A satellite antenna with compass must stand ahead of a spraying aircraft's body, away from its power wiring, with a height radar looking down beside it. Zero is the aircraft's centre, y forward. The carrier for both fixes under a level plate that ends at y = 176 mm, with M3 screws at x = ±28, y = 141 and 171 mm, and clears a 14 mm grommet at y = 150 mm. The antenna's foot needs M3 screws at x = ±4.5, y = 218 mm; the radar, 48 mm square, four on a 40 mm square round y = 251 mm; a connector with a 10 mm thread, a 10.2 mm hole at x = −14, y = 208 mm. Two stiffening rails at x = ±29.75 mm, with 7 × 43 mm slots at y = 244 mm to stay open, have M3 screws 26.5 mm either side. Each device group weighs 60 g; landings reach 18 g. 200 a year.

A compass wants no steel near it, and every neighbour is level, so a flat plate of 2.5 mm phenolic laminate serves. It is routed in one pass, with no tooling for 200 a year.

The worst load is a hard landing. It pulls the plate down from the body, so the plate bends at the front body screws. At 18 g the radar, 80 mm beyond them, and the antenna group, 47 mm beyond them, make about 1.35 N m. The plate's own overhang, 24 g, and the rails with their screws, 10 g, bring that to about 1.7 N m. Less the two screw holes the plate is 65.6 mm wide, 68 mm³ in section, so it sees about 25 MPa. The laminate bears some 100 MPa in bending.

It runs from y = 134 to 276 mm, which puts both rows of body screws under the plate above and leaves 5 mm beyond the last radar screws. An open notch 17 mm wide and 26 mm deep goes round the grommet. The two slots repeat those in the rails. They leave only 2.75 mm at the plate's edge, which is where the rails help. Corners have 3 mm chamfers.

The model, in OpenSCAD:

```openscad
// Antenna bracket.

$fn = 96;

M3_CLEAR = 3.2;
PLATE_T = 2.5;
SENSOR_HOLE_D = 12;
BRACKET_W = 72;
BRACKET_Y = [134, 276];
BRACKET_CHAMFER = 3;
BRACKET_SLOT = [7, 43];
BRACKET_SLOT_AT = [29.75, 244];
RAIL_SCREW = 26.5;
BRACKET_SCREWS = [for (x = [-28, 28], y = [141, 171]) [x, y]];
RADAR_Y = 251;
RADAR_SCREW = 20;
MAST_Y = 218;
LINK_AT = [-14, 208];
LINK_D = 10;
FOOT_SCREWS = [[-4.5, 0], [4.5, 0]];
FOOT_HOLES = [for (p = FOOT_SCREWS) [p[0], MAST_Y + p[1]]];
RAIL_HOLES = [for (s = [-1, 1], y = [-RAIL_SCREW, RAIL_SCREW]) [s * BRACKET_SLOT_AT[0], BRACKET_SLOT_AT[1] + y]];
RADAR_HOLES = [for (x = [-RADAR_SCREW, RADAR_SCREW], y = [-RADAR_SCREW, RADAR_SCREW]) [x, RADAR_Y + y]];

// Round holes at the given points.
module holes(points, diameter) {
    for (p = points)
        translate(p) circle(d = diameter);
}

module chamfered_rectangle(size, c) {
    hull() {
        square([size[0] - 2 * c, size[1]], center = true);
        square([size[0], size[1] - 2 * c], center = true);
    }
}

module rounded_rectangle(size, r) {
    offset(r = r)
        square([size[0] - 2 * r, size[1] - 2 * r], center = true);
}

// Slot along y, measured over its round ends.
module slot(length, width) {
    hull()
        for (s = [-1, 1])
            translate([0, s * (length - width) / 2]) circle(d = width);
}

module plate() {
    difference() {
        translate([0, (BRACKET_Y[0] + BRACKET_Y[1]) / 2])
            chamfered_rectangle([BRACKET_W, BRACKET_Y[1] - BRACKET_Y[0]], BRACKET_CHAMFER);
        translate([0, BRACKET_Y[0]])
            slot(52, SENSOR_HOLE_D + 5);
        for (s = [-1, 1])
            translate([s * BRACKET_SLOT_AT[0], BRACKET_SLOT_AT[1]])
                rounded_rectangle(BRACKET_SLOT, 2);
        holes(concat(BRACKET_SCREWS, RADAR_HOLES, FOOT_HOLES, RAIL_HOLES), M3_CLEAR);
        holes([LINK_AT], LINK_D + 0.2);
    }
}

linear_extrude(height = PLATE_T) plate();
```
